Each year 10,000 of these are needed to stop a disc spring from cutting into an aluminium heat sink. The spring, 31.5 mm across, presses with its outer edge, with up to 17 kN. The aluminium offers a flat spot face 34 mm across around a 17.5 mm bolt hole whose edge is broken to 18.5 mm. A 16 mm guide spigot slides through the part as the spring moves. Up to 5 mm of the bolt's length is free for it.

The spring touches along a thin circle, which would groove bare aluminium. A hard flat ring takes that edge and spreads the load: over 613 mm² of spot face, 17 kN is a mean of 28 MPa.

The outside is 33.5 mm, so the spot face centres it with 0.25 mm all round and the spring's edge lands 1 mm inside the rim. The 16.3 mm bore lets the spigot slide. With no features but two circles, it suits a compound die that pierces and blanks 3 mm C45 strip in one stroke. It is then hardened to 45 HRC, tumbled to remove the burrs and blackened.

The part in CadQuery (millimetres):

```python
"""Thrust washer."""

import cadquery as cq

THRUST_D, THRUST_BORE, THRUST_T = 33.5, 16.3, 3

result = (
    cq.Workplane("XY")
    .circle(THRUST_D / 2)
    .circle(THRUST_BORE / 2)
    .extrude(THRUST_T)
)
```
